Cover for the electronics end of a robot's wrist joint, 4,500 a year. People bump into it, and technicians take it off to reach the board and the brake's release button.

Heights are from the axis of the housing's side port, angles from that port.
- Housing rim: 90 mm across, cut at 20°. It is 30.6 high on the joint's axis and highest at the port.
- Three M3 threads on radius 38.5: at 60° and 300° with 6 mm spot faces at 35.5, at 180° with one at 14.5.
- A foam gasket on the rim, 2 mm thick, to be squeezed by a third.
- Board: radius 32, top at 43.1. Its plugs rise to 51.9, and their wires bow out to about radius 40.
- Release button: 8 mm across, 21 from the axis at 315°, rising to 54.5 when the brake is set. Pushed in 1.5, it frees the brake.
- A loose air hose passes overhead, so stay below 62.
- IP54, 0 to 50 °C.

The cover must take knocks and fill a wedge between a sloping rim and a nearly level top. Polypropylene is tough, and at this volume moulding forms the whole shape in one shot.

The wall is 2 mm. The crown stands 60 mm high on the axis, which clears the raised button by about 3.5 mm. Its highest point is 60.6, which stays under the hose. People bump into the cover, so the gap must allow for its give. Taken as a flat disc 80 mm across, held at its edge, with a modulus of 1300 MPa, the crown gives 0.016 mm per newton over the button. A 57 mm crown would leave a gap of about half a millimetre: some 30 N would make it touch, and some 120 N would free the brake. At 60 mm it takes over 200 N to touch the button and over 300 N to free the brake. The skirt leans inward above a 3 mm bead at the rim, so it leaves the mould.

Screws pulling on the foam alone would crush it unevenly. Three noses therefore reach down to the spot faces. They locate the lid and stop it 1.4 mm above the rim, measured upright. Square to the 20° slope that leaves the foam 1.4 × cos 20° = 1.3 mm, a third less than its 2 mm.

The spot faces differ by 21 mm in height, so the lid takes two M3 × 16 screws and one M3 × 35. Their heads sit in notches open to the side, below the crown, so none stands proud. The notches have 2° of draft and the screw bosses 0.6°.

The part in CadQuery (millimetres):

```python
"""Wrist lid."""

from math import comb, cos, hypot, radians, sin, tan
import cadquery as cq

CLEARANCE = {3: 3.4, 4: 4.5, 5: 5.5, 6: 6.6, 8: 8.5}

# The joint's frame: z along the axis toward the lid, x along the side port
R = 45
SLANT = 20  # of the lid's seat
CROWN = 60
LID_SCREWS = (60, 180, 300)
LID_CIRCLE = 38.5
SLOPE = tan(radians(SLANT))
LID_SEAT = R + 2 - R * SLOPE  # height on the axis

LID_WALL = 2
LID_BEAD = 3
LID_TILT = 0.04  # the crown falls away from the port
GASKET_GAP = 1.4
PAD_D = 6  # spot face for each of the lid's noses
LID_SCREW_LENGTHS, LID_SCREW_BITE = (12, 16, 25, 35), 5.5
BLEND_STEPS = 24  # sections in each blend


def polar(r, angle, z=0):
    return (r * cos(radians(angle)), r * sin(radians(angle)), z)


def rib_wire(r, z, slope):
    """An elliptic rib in quarter turns: radius in plan, height on the axis, slope along x."""
    return cq.Wire.assembleEdges([
        cq.Edge.makeEllipse(
            hypot(r, r * slope), r,
            cq.Vector(0, 0, z), cq.Vector(-slope, 0, 1), cq.Vector(1, 0, slope),
            angle, angle + 90,
        )
        for angle in (0, 90, 180, 270)
    ])


def blend(ribs):
    """Smooth faces pulled over elliptic ribs, a face to each quarter turn."""
    n = len(ribs) - 1
    sections = []
    for i in range(BLEND_STEPS + 1):
        t = i / BLEND_STEPS
        pull = [comb(n, k) * t**k * (1 - t) ** (n - k) for k in range(n + 1)]
        r = sum(p * rib[0] for p, rib in zip(pull, ribs))
        z = sum(p * rib[1] for p, rib in zip(pull, ribs))
        rise = sum(p * rib[0] * rib[2] for p, rib in zip(pull, ribs))
        sections.append(rib_wire(r, z, rise / r))
    return [f for f in cq.Solid.makeLoft(sections).Faces() if f.geomType() != "PLANE"]


def lid_fixings():
    """Each screw's angle, the height of its spot face, and the length that brings its head just under the crown."""
    fixings = []
    for angle in LID_SCREWS:
        x = polar(LID_CIRCLE, angle)[0]
        pad = round(LID_SEAT + (x - PAD_D / 2) * SLOPE - 1, 1)
        room = CROWN + x * LID_TILT - 7.5 - pad
        fixings.append((angle, pad, max(n for n in LID_SCREW_LENGTHS if n - LID_SCREW_BITE <= room)))
    return fixings


def lid_dome(wall=0):
    """The lid's outside: a bead, a skirt that is tall away from the port, and a low crown. With wall, the room inside."""
    r, rim, top = R - wall, LID_SEAT + GASKET_GAP, CROWN - wall
    foot = (r - 0.7, rim - 1, SLOPE) if wall else (r + 0.3, rim, SLOPE)
    skirt = foot if wall else (r - 0.8, rim + LID_BEAD, SLOPE)
    shoulder, flat = (r - 13, top - 1.3, LID_TILT), (r / 4, top, LID_TILT)
    faces = [] if wall else blend([foot, (r + 0.3, rim + LID_BEAD - 0.2, SLOPE), skirt])
    faces += blend([skirt, (r - 2, top - 7, 2 * LID_TILT), (r - 2.5, top - 2.6, LID_TILT), shoulder])
    faces += blend([shoulder, (r - 23.5, top, LID_TILT), flat])
    faces += [cq.Face.makeFromWires(rib_wire(*rib)) for rib in (foot, flat)]
    return cq.Workplane(obj=cq.Solid.makeSolid(cq.Shell.makeShell(faces)))


def lid_slot(angle, z, width, draft):
    """A prism from a screw outward that widens as it rises from z."""
    plane = cq.Plane(origin=polar(LID_CIRCLE + 5, angle, z), xDir=polar(1, angle), normal=(0, 0, 1))
    return cq.Workplane(plane).slot2D(10 + width, width).extrude(CROWN + 5 - z, taper=-draft)


def lid_outside():
    outside = lid_dome()
    for angle, pad, length in lid_fixings():
        outside = outside.cut(lid_slot(angle, pad + length - LID_SCREW_BITE, 6.6, 2), clean=False)  # notches for the heads
    return outside


def lid_room():
    room = lid_dome(LID_WALL)
    for angle, pad, length in lid_fixings():
        room = room.cut(lid_slot(angle, pad - 6, 5.9, 0.6), clean=False)  # boss
        room = room.cut(lid_slot(angle, pad + length - LID_SCREW_BITE - 1.6, 9.6, 2), clean=False)  # wall round the notch
    return room


def lid_nose(angle, pad):
    """It locates the lid in the housing's spot face and limits the gasket's squeeze."""
    return cq.Solid.makeCone(PAD_D / 2 - 0.3, PAD_D / 2 - 0.2, 5, cq.Vector(*polar(LID_CIRCLE, angle, pad)))


def lid_screw_hole(angle, pad, length):
    return cq.Solid.makeCone(
        CLEARANCE[3] / 2, CLEARANCE[3] / 2 + length / 110, length - LID_SCREW_BITE,
        cq.Vector(*polar(LID_CIRCLE, angle, pad)),
    )


cover = lid_outside().cut(lid_room(), clean=False)
for angle, pad, length in lid_fixings():
    cover = cover.union(cq.Workplane(obj=lid_nose(angle, pad)), clean=False)
    cover = cover.cut(cq.Workplane(obj=lid_screw_hole(angle, pad, length)), clean=False)

result = cover
```
